This earthed skin covers a 15 kV elbow, 100,000 a year; sizes run from where its bushing and cable axes cross square, and at least 5.5 mm of insulation separates it from live parts 37 mm across ahead of the crossing, 28 mm across to 15 mm behind it and 24 mm across to 90 mm down the cable. It starts 104 mm toward the bushing, grips 16.3 to 23 mm cable insulation (screen from 166 mm down) and seals a jacket, from 225 mm down, built up to 37 mm; as supplied it ends above 230 mm. Buried steel pulls rearward with 2,224 N through a 39 x 3.4 mm disc 23.3 mm behind the crossing and a plate with a 12 mm eye at 39.5 mm, a 25 mm test boss comes out rearward 55 mm down under a cap of 30 mm bore, and a 14 AWG drain wire and a 12 mm wide band of 46 mm bore fit outside. The insulation is injected afterwards, through a 3 mm hole in a port opposite the cable, 7 mm behind the crossing.

The skin must conduct, stretch and bond to steel, so it is carbon-filled EPDM, injected in one shot over the primed plate and disc. Barrel and leg have 2.5 mm walls, thinning to 2 mm at the barrel's tail. The rear wall is 6 mm and encloses the disc, whose face spreads 2,224 N to about 2 MPa.

Inside the leg, the wall closes from 42 mm to a 15.5 mm bore between 94 and 148 mm down. This cone eases the field where the earthed skin meets the cable, and the sleeve below it covers the screen.

A straight jacket seal would pass 230 mm. The boot is therefore moulded folded, in two 1.4 mm layers, and ends at 204 mm. Two 29 mm wide tabs roll it down, and its 33 mm lip stretches 12% on the 37 mm build-up.

The test collar has a 31 mm neck with a groove for the cap. Two low beads 12 mm apart keep the band in place, and two tabs with 3 mm holes take the drain wire.

The model, in build123d:

```python
"""Shield. One conductive skin from the cuff to the boot's pull tabs. Its origin is the middle of the eye, toward which it shrinks."""

from build123d import *

CUFF_ROOT = -102
BARREL_R, WAIST_X, WAIST_R, TAIL_X, TAIL_R, BACK_X = 27.75, -26, 27, 18, 22, 28
CROSS_TOP, CROSS_WIDE, RIB_LONG = 32, 16, 45  # the cross on which the hotstick bears
EYE_X, EYE_R, EYE_ROOT_R, EYE_THICK, EYE_HOLE, EYE_SINK = 39.5, 14, 16, 10, 12, 18
PORT_X, PORT_LEAN, PORT_R, PORT_HIGH, PORT_HEAD_R, PORT_HEAD = -8, 25, 8.5, 39.5, 12, 3
WALL, BACK_WALL, CUFF_LAP, CROTCH_R, LAND_D = 2.5, 6, 2, 3, 14
SPRUE_X = 7
SPRUE_R = 1.5
LEG_R = 23.5
BAND_TOP = 79.5
BAND_END = 91.5
BEAD_WIDE = 2.5
BEAD_HIGH = 0.8
CONE_TOP, CONE_END, CONE_END_R, TAB_TOP = BAND_END + BEAD_WIDE, 131, 14.7, BAND_END + BEAD_WIDE / 2
TAB_OUT, TAB_THICK, TAB_HOLE, TAB_HOLES, TAB_EDGE = 24.2, 5, 3, 40.5, 3.3  # earthing tabs for a 14 AWG drain wire
BORE_TOP, BORE_R, THROAT = -9.5, 7.75, 148  # for cable insulation of 16.3 to 23.0
SCREEN_EDGE, SCREEN_R, SCREEN_LEAD = 166, 8.4, 2  # the cable's screen ends 175 from its lug's tip, which lies 9 beyond the crossing
SLEEVE_TOP, SLEEVE_R, FLARE, MOUTH, MOUTH_R, MOUTH_WALL = 146, 11, 182, 189, 10.5, 1.4  # sleeve and bell mouth
FOLD_TOP, FOLD_R, FOLD_LONG, BOOT_NECK, BOOT_NECK_R, BOOT_R, BOOT_END = CONE_END + 0.5, 22.7, 4.5, 141, 19.7, 19, 177
LIP_HIGH, LIP_BACK = 1.2, 2.5
PULL_WIDE, PULL_NOSE, PULL_TIP, PULL_ROOT_R, PULL_EDGE = 29, 18, 204, 4, 1  # the pull tabs: two tongues that start at the lip
PULL_CROWN, PULL_BEND, PULL_TIP_R = 193, 50, 14  # the dome that they lie on
LAYER, LAYER_GAP, BOOT_ROOT, PULL_THICK = 1.4, 2.5, 170, 2  # the inner layer and the room under it
SEAL_R = 16.5  # the lip's bead, stretched 12% or more on the mastic round jackets of 24 to 31 and their neutrals
DOME_R = 14
TEST_Y, COLLAR_R, COLLAR_TOP = -55, 17.25, 26.5
NECK_R, NECK_TOP, GROOVE_X, GROOVE_WIDE, GROOVE_DEEP = 15.5, 34, 30, 4, 1.5
BOSS_R = 12.5
PLATE_THICK, PLATE_R, PLATE_FLAT, FOOT_R, FOOT_HIGH = 3.42, 12.5, 5, 18, 4
ANCHOR_X, ANCHOR_R, ANCHOR_HOLE, ANCHOR_HOLES = 23.3, 19.5, 6, 16
PLATE_ROOT = ANCHOR_X + PLATE_THICK - EYE_X
LEG = Plane((0, 0, 0), x_dir=(0, -1, 0), z_dir=(0, 0, 1))
TEST = Plane(Pos(0, TEST_Y, 0))
PORT = Plane(Location((PORT_X, 0, 0), (0, 0, 90 - PORT_LEAN)))
SPRUE = Plane(Location((SPRUE_X, 0, 0), (0, 0, 90)))
UPRIGHT = Plane.ZX
REACH = 250  # the rooms that cores form run out this far
PLATE_PLACE, ANCHOR_PLACE = Pos(EYE_X, 0, 0), Location((ANCHOR_X, 0, 0), (0, 90, 0))
STANDING = (Align.CENTER, Align.CENTER, Align.MIN)


def revolved(*outline, about=Plane.XY):
    """A round solid from points (along, radius) or (along, radius, corner radius), closed on its axis."""
    points = [(outline[0][0], 0), *outline, (outline[-1][0], 0)]
    with BuildPart() as body:
        with BuildSketch(about) as section:
            Polygon(*dict.fromkeys(p[:2] for p in points), align=None)
            for along, radius, corner in (p for p in points if len(p) == 3):
                fillet(section.vertices().sort_by_distance((along, radius, 0))[0], corner)
        revolve(axis=Axis(about.origin, about.x_dir))
    return body.part


def cable_room():
    """The bore grips the cable's bare insulation down to the screen's edge, then the screen, and ends in a bell."""
    return revolved((BORE_TOP, BORE_R, 3), (SCREEN_EDGE, BORE_R), (SCREEN_EDGE + SCREEN_LEAD, SCREEN_R),
                    (FLARE, SCREEN_R, 10), (MOUTH, MOUTH_R), (REACH, MOUTH_R), about=LEG)


def sprue():
    return revolved((DOME_R, SPRUE_R), (REACH, SPRUE_R), about=SPRUE)


def groove(r):
    """The groove in the collar's neck, into which the cap's bead snaps."""
    return (GROOVE_X - GROOVE_WIDE / 2, r), (GROOVE_X, r - GROOVE_DEEP, 1.5), (GROOVE_X + GROOVE_WIDE / 2, r)


def make_eye_plate():
    """The flat in its hole keeps it from turning on the mould's pin."""
    foot = PLATE_ROOT + FOOT_HIGH
    with BuildPart() as plate:
        with BuildSketch() as outline:
            with BuildLine():
                side = Polyline((PLATE_ROOT, 0), (PLATE_ROOT, FOOT_R), (foot, FOOT_R), (foot, PLATE_R), (0, PLATE_R))
                mirror(side, Plane.XZ)
                ThreePointArc((0, -PLATE_R), (PLATE_R, 0), (0, PLATE_R))
            make_face()
            fillet(outline.vertices().group_by(Axis.X)[1], 2)
            with BuildSketch(mode=Mode.SUBTRACT):
                Circle(EYE_HOLE / 2)
                split(bisect_by=Plane.YZ.offset(-PLATE_FLAT))
        extrude(amount=PLATE_THICK / 2, both=True)
    return plate.part


def make_anchor():
    """The shield's rubber keys through its holes."""
    with BuildPart() as anchor:
        Cylinder(ANCHOR_R, PLATE_THICK, align=STANDING)
        with GridLocations(ANCHOR_HOLES, ANCHOR_HOLES, 2, 2):
            Hole(ANCHOR_HOLE / 2)
    return anchor.part


def eye_steel():
    return [PLATE_PLACE * make_eye_plate(), ANCHOR_PLACE * make_anchor()]


def bead(top):
    """One on each side keeps the band in its place."""
    return (top, LEG_R), (top + BEAD_WIDE / 2, LEG_R + BEAD_HIGH, 1), (top + BEAD_WIDE, LEG_R)


def shield_body():
    with BuildPart() as body:
        add(revolved((CUFF_ROOT - CUFF_LAP, BARREL_R), (WAIST_X, WAIST_R), (TAIL_X, TAIL_R), (CROSS_TOP, TAIL_R, 1)))
        add(revolved((0, LEG_R), *bead(BAND_TOP - BEAD_WIDE), *bead(BAND_END), (CONE_END, CONE_END_R),
                     (SLEEVE_TOP, SLEEVE_R), (FLARE + 1, SLEEVE_R, 8), (MOUTH, MOUTH_R + MOUTH_WALL, 0.5), about=LEG))
        fillet(body.edges(Select.NEW).filter_by(GeomType.BSPLINE), 1.5)
        with BuildSketch(LEG) as tabs:  # earthing tabs
            with Locations((TAB_TOP, 0)):
                Rectangle(CONE_END - TAB_TOP, 2 * TAB_OUT, align=(Align.MIN, Align.CENTER))
            fillet(tabs.vertices().group_by(Axis.X)[-1], 3)
            with Locations((CONE_END - TAB_EDGE, 0)), GridLocations(1, TAB_HOLES, 1, 2):
                Circle(TAB_HOLE / 2, mode=Mode.SUBTRACT)
        extrude(amount=TAB_THICK / 2, both=True)
        add(revolved((0, COLLAR_R), (COLLAR_TOP, COLLAR_R, 0.6), (COLLAR_TOP, NECK_R), *groove(NECK_R), (NECK_TOP, NECK_R, 1.5), about=TEST))
        add(revolved((0, PORT_R), (PORT_HIGH - PORT_HEAD, PORT_R, 1), (PORT_HIGH - PORT_HEAD, PORT_HEAD_R, 0.6),
                     (PORT_HIGH, PORT_HEAD_R, 2), about=PORT))
        with BuildSketch(Plane.YZ.offset(BACK_X)):  # four notches leave the cross
            with GridLocations(CROSS_WIDE + TAIL_R, EYE_THICK + TAIL_R, 2, 2):
                Rectangle(TAIL_R, TAIL_R)
        extrude(amount=CROSS_TOP - BACK_X, mode=Mode.SUBTRACT)
        with BuildSketch():  # rib under the eye
            with Locations(((BACK_X + CROSS_TOP) / 2, 0)):
                RectangleRounded(CROSS_TOP - BACK_X, RIB_LONG, 1.2)
        extrude(amount=EYE_THICK / 2, both=True)
        with BuildPart() as eye:
            with BuildSketch() as outline:
                Polygon((BACK_X, -EYE_ROOT_R), (EYE_X + EYE_R, 1 - EYE_R), (EYE_X + EYE_R, EYE_R - 1), (BACK_X, EYE_ROOT_R), align=None)
                fillet(outline.vertices().group_by(Axis.X)[-1], PLATE_R)
            extrude(amount=EYE_THICK / 2, both=True)
            fillet([e for e in eye.edges() if abs(e.center().Z) > 1 and e.center().X > CROSS_TOP], 1.2)
        with Locations(PLATE_PLACE):  # the hole is sunk from both sides to a land, where the mould clamps the plate
            add(revolved((-TAIL_R, EYE_SINK / 2), (-EYE_THICK / 2, EYE_SINK / 2), (-PLATE_THICK / 2, LAND_D / 2),
                         (PLATE_THICK / 2, LAND_D / 2), (EYE_THICK / 2, EYE_SINK / 2), (TAIL_R, EYE_SINK / 2),
                         about=UPRIGHT), mode=Mode.SUBTRACT)
    return body.part


def shield_rooms():
    """Barrel, leg and test collar. The leg's stress cone runs out on to the cable's insulation."""
    mouth, tail = BARREL_R - WALL, TAIL_R - WALL + 0.5
    return (revolved((-REACH, mouth), (CUFF_ROOT - CUFF_LAP, mouth), (WAIST_X, WAIST_R - WALL), (TAIL_X - WALL, tail), (BACK_X - BACK_WALL, tail, 4)),
            revolved((0, LEG_R - WALL), (CONE_TOP, LEG_R - WALL), (THROAT, BORE_R), about=LEG),
            revolved((0, BOSS_R), (REACH, BOSS_R), about=TEST))


def shield_room():
    """The edges where the rooms meet face the live insert, and are rounded."""
    barrel, *others = shield_rooms()
    with BuildPart() as room:
        add(barrel)
        for other in others:
            add(other)
            fillet(room.edges(Select.NEW).filter_by(GeomType.BSPLINE), CROTCH_R)
    return room.part


def boot_body():
    lip = BOOT_END - LIP_BACK
    with BuildPart() as body:
        add(revolved((FOLD_TOP, FOLD_R, 2.5), (FOLD_TOP + FOLD_LONG, FOLD_R, 4), (BOOT_NECK, BOOT_NECK_R, 8), (lip - LIP_BACK - 1, BOOT_R, 6),
                     (lip, BOOT_R + LIP_HIGH, 3), (BOOT_END + 1, BOOT_R, 6), (PULL_CROWN, BOOT_R + 0.5, PULL_BEND),
                     (PULL_TIP + 1, PULL_TIP_R), about=LEG))
        with BuildSketch(LEG) as outline:  # leaves two pull tabs of the dome below the lip
            with Locations((BOOT_END, 0)):
                Rectangle(BOOT_END, 3 * FOLD_R, align=(Align.MAX, Align.CENTER))
                Rectangle(PULL_TIP - PULL_NOSE - BOOT_END, PULL_WIDE, align=(Align.MIN, Align.CENTER))
            with Locations((PULL_TIP - PULL_NOSE, 0)):
                Ellipse(PULL_NOSE, PULL_WIDE / 2)
            fillet(outline.vertices().sort_by_distance((BOOT_END, 0, 0))[:2], PULL_ROOT_R)
        extrude(amount=2 * FOLD_R, both=True, mode=Mode.INTERSECT)
        fillet(body.edges(Select.NEW), PULL_EDGE)
    return body.part


def boot_rooms():
    """Under the inner layer, which runs back from its root on the sleeve; and between the layers, from the hollow fold to the pull tabs."""
    low, high, turn = SLEEVE_R + LAYER_GAP, CONE_END_R + LAYER_GAP, FOLD_TOP + LAYER
    lip, bore, dome = BOOT_END - LIP_BACK, BOOT_R - LAYER, BOOT_R - PULL_THICK
    under = revolved((CONE_END, high + 3), (FOLD_TOP, high + 3), (FOLD_TOP, high, 2.6), (SLEEVE_TOP, low, 20), (BOOT_ROOT, low, 1.2), about=LEG)
    with BuildPart() as between:
        add(revolved((turn, FOLD_R - LAYER, 1.2), (FOLD_TOP + FOLD_LONG - 0.4, FOLD_R - LAYER, 2.6), (BOOT_NECK - 0.4, BOOT_NECK_R - LAYER, 9),
                     (lip - LIP_BACK, bore, 1), (lip, SEAL_R - 0.1, 2), (BOOT_END + 1, dome, 3),
                     (PULL_CROWN - 0.4, dome + 0.5, PULL_BEND - PULL_THICK), (PULL_TIP + 1, PULL_TIP_R - PULL_THICK - 0.2), about=LEG))
        add(revolved((CONE_END, high + LAYER + 2), (turn, high + LAYER + 2), (turn, high + LAYER - 0.3, 1.2), (SLEEVE_TOP, low + LAYER, 18),
                     (BOOT_ROOT + LAYER, low + LAYER, 2.6), about=LEG), mode=Mode.SUBTRACT)
    return under, between.part


def boot():
    """Its tabs roll it down over the end of the cable's jacket."""
    with BuildPart() as layers:
        add(boot_body())
        add(boot_rooms(), mode=Mode.SUBTRACT)
    return layers.part


with BuildPart() as shield, Locations(PLATE_PLACE.inverse()):
    add([shield_body(), boot()])
    add([shield_room(), cable_room(), sprue(), *eye_steel()], mode=Mode.SUBTRACT)

result = shield.part
```
